This bracket carries the left end of a drone's tilting camera, opposite a similar one on the right; 200,000 a year. The datum is the middle of the tilt axis, with x to the left, y aft and z up. The camera's barrel is 18.4 mm in diameter and ends at x = 12, with a 7.3 mm bore through its 1.25 mm end wall. Inside it a servo's spline, 3 mm with 15 teeth, points left and ends at x = 12.9; its case ends at x = 9.5. The servo turns the camera by holding on to the bracket, with up to 20 mN m. The hull's front wall is at y = 23, with a notch from x = 12.2 to 17.05, open at the bottom until the belly cover closes it at z = -5. Behind it, the floor's underside is at z = 7.5, with a 2 mm dowel, 2 mm long, at x = 14.3, y = 28 and a boss for a 1.7 mm screw at x = 14.6, y = 43.5.

The bracket is both bearing and anchor for the servo, so I put the two jobs into one stub. It is 7 mm thick, runs in the barrel's bore with 0.3 mm of play, and starts at x = 9.8, just clear of the servo's case. A toothed socket in its end takes 3.1 mm of the spline. With only 0.04 mm of play there, the spline carries the camera at first, and the stub takes over when a knock bends the servo's shaft by about 0.1 mm. The opposite bracket keeps the camera from sliding off, so the spline needs no screw.

Outside, a drum of the barrel's diameter carries its line on to x = 20. It is hollow with 1.25 mm walls, open toward the camera, and moulded in ABS along the tilt axis. The dowel and screw holes run across that draw, so a slide forms them.

An arm narrows to pass the notch and runs on under the floor as a tongue 2.2 mm thick, with a web at its root. Dowel and screw, 15.5 mm apart, keep it straight. At worst the servo's torque pries on the screw over the 2.6 mm to the tongue's end, with 20/2.6 = 8 N.

CAD program (CadQuery, mm):

```python
"""Left cheek."""

import math
import cadquery as cq

FAR = 200
WALL, STOUT_WALL = 1.0, 1.25
DRAFT = 1.0  # degrees, on faces that show
CORE_DRAFT = 0.6  # degrees, inside
SCREW_CLEAR = 1.9
FLOOR_Z = 30
HULL_FRONT = -40
BELLY_RIM_Z = 16.5
CAMERA = (0, -63, 21.5)
BARREL_D = 18.4
SERVO_TOP = 9.5
SPLINE_D, SPLINE_ROOT, SPLINE_TEETH, SPLINE_L = 3, 2.6, 15, 3.4  # the servo's 15-tooth spline
AXLE_D = 7
CHEEK_IN, CHEEK_OUT, CHEEK_NECK, CHEEK_CAP_D = 12.35, 20, 16.9, 10
CHEEK_TOP, CHEEK_LOW, CHEEK_BACK = FLOOR_Z - WALL - CAMERA[2], BELLY_RIM_Z + 0.1 - CAMERA[2], HULL_FRONT + 2 - CAMERA[1]
CHEEK_ARM = [(0, 9), (13, CHEEK_TOP), (CHEEK_BACK, CHEEK_TOP), (CHEEK_BACK, CHEEK_LOW), (12, CHEEK_LOW), (4, -8.1)]
CHEEK_SCREW, CHEEK_TAB, CHEEK_TONGUE = (14.6, -19.5), 2.2, 2.6  # a webbed tongue runs on under the floor to its screw
CHEEK_DOWEL, DOWEL_D = (14.3, -35), 2


def tan(angle):
    return math.tan(math.radians(angle))


def polar(r, angle):
    """The point r along a heading."""
    return r * math.cos(math.radians(angle)), r * math.sin(math.radians(angle))


def grown(points, grow):
    """The corners (u, v) of an outline, moved outward by grow."""
    at = [cq.Vector(u, v) for u, v in points]
    turn = math.copysign(1, sum(a.cross(b).z for a, b in zip(at, at[1:] + at[:1])))
    out = []
    for k in range(len(at)):
        a, b = (at[k] - at[k - 1]).normalized(), (at[(k + 1) % len(at)] - at[k]).normalized()
        to = at[k] + cq.Vector(a.y + b.y, -a.x - b.x) * (turn * grow / (1 + a.dot(b)))
        out.append((to.x, to.y))
    return out


def tapered(points, x0, x1, draft=CORE_DRAFT, grow=0.0):
    """A drafted extrusion along x: the outline lies at x0 and shrinks toward x1."""
    return (
        cq.Workplane("YZ", origin=(x0, 0, 0))
        .polyline(grown(points, grow)).close()
        .workplane(offset=x1 - x0)
        .polyline(grown(points, grow - (x1 - x0) * tan(draft))).close()
        .loft(ruled=True)
    )


def peg(d, x0, x1, draft=CORE_DRAFT):
    """A round boss or hole on the tilt axis: d across at x0, shrinking toward x1."""
    length = x1 - x0
    cone = cq.Solid.makeCone(d / 2, d / 2 - length * tan(draft), length, cq.Vector(x0, 0, 0), cq.Vector(1, 0, 0))
    return cq.Workplane(obj=cone)


def turned(profile):
    """A profile (x, r), revolved about the tilt axis."""
    return cq.Workplane("XY").polyline(profile).close().revolve(360, (0, 0, 0), (1, 0, 0))


def spline(x0, x1, grow=0.0):
    """The servo's toothed spline, along x."""
    step = 360 / SPLINE_TEETH
    tooth = ((SPLINE_ROOT, -0.38), (SPLINE_D, -0.15), (SPLINE_D, 0.15), (SPLINE_ROOT, 0.38))
    points = [polar(d / 2 + grow, step * (k + share)) for k in range(SPLINE_TEETH) for d, share in tooth]
    return cq.Workplane("YZ", origin=(x0, 0, 0)).polyline(points).close().extrude(x1 - x0)


def cheek_body(wall):
    """The left cheek's drum and its arm to the hull; with a wall, the room inside, open at the back."""
    arm = [(y + (3 if wall and y > 20 else 0), z) for y, z in CHEEK_ARM]
    drum = peg(BARREL_D - 2 * wall, CHEEK_IN, CHEEK_OUT - wall, DRAFT)
    if not wall:
        drum = drum.faces(">X").edges().fillet(1.2)
    neck = (
        cq.Workplane("XY")
        .polyline([
            (CHEEK_OUT - wall, 5.6 - wall / 4),
            (CHEEK_NECK - wall, 13 - wall / 4),
            (CHEEK_NECK - wall, 40),
            (30, 40),
            (30, 5.6),
        ])
        .close()
        .extrude(FAR, both=True)
    )
    return drum.union(tapered(arm, CHEEK_IN, CHEEK_OUT - wall - 0.9, grow=-wall)).cut(neck)


def cheek_holes():
    """For the screw and for the frame's dowel."""
    return [((x, y - CAMERA[1]), d) for (x, y), d in ((CHEEK_SCREW, SCREW_CLEAR - 0.1), (CHEEK_DOWEL, DOWEL_D + 0.08))]


def make_left_cheek():
    """Origin on the tilt axis. The driven cheek keys the servo's spline."""
    y = CHEEK_SCREW[1] - CAMERA[1]
    top, end = CHEEK_TOP, SERVO_TOP + 0.3

    # it runs into the arm's top wall over a ramp
    plate = [(CHEEK_BACK - 6, CHEEK_LOW), (y + CHEEK_TONGUE, CHEEK_LOW), (y + CHEEK_TONGUE, top), (CHEEK_BACK - 6, top)]
    room = [
        (CHEEK_BACK - 7, top - 0.5),
        (CHEEK_BACK - 1, top - CHEEK_TAB + 0.03),
        (FAR, top - CHEEK_TAB + 0.03),
        (FAR, -20),
        (CHEEK_BACK - 7, -20),
    ]
    tongue = tapered(plate, CHEEK_IN, CHEEK_NECK).cut(tapered(room, CHEEK_IN, CHEEK_OUT))

    web = [
        (CHEEK_BACK - 0.1, top - 1),
        (CHEEK_BACK - 0.1, CHEEK_LOW + STOUT_WALL + 0.2),
        (y - 2.4, top - CHEEK_TAB - 0.4),
        (y - 2.4, top - 1),
    ]
    part = (
        cheek_body(0)
        .cut(cheek_body(STOUT_WALL))
        .union(tongue)
        .union(tapered(web, CHEEK_NECK - STOUT_WALL, CHEEK_NECK))
    )
    for at, d in cheek_holes():
        part = part.cut(
            cq.Workplane("XY", origin=(0, 0, top - CHEEK_TAB - 0.2))
            .moveTo(*at).circle(d / 2).extrude(CHEEK_TAB + 1.2)
        )

    r = CHEEK_CAP_D / 2
    return (
        part.union(peg(AXLE_D, end, CHEEK_OUT - WALL / 2, -CORE_DRAFT))
        .cut(turned([(end, AXLE_D / 2 - 0.3), (end, AXLE_D), (end + 0.6, AXLE_D), (end + 0.6, AXLE_D / 2 + 0.3)]))
        .cut(spline(end, SERVO_TOP + SPLINE_L + 0.2, 0.02))
        .cut(peg(SPLINE_ROOT + 1, end, end + 0.6, 45))  # lead-in
        .cut(peg(2.1, end, CHEEK_OUT - STOUT_WALL))
        .cut(turned([(CHEEK_OUT, r - 0.3), (CHEEK_OUT - 0.3, r), (CHEEK_OUT, r + 0.3)]))
    )


result = make_left_cheek()
```
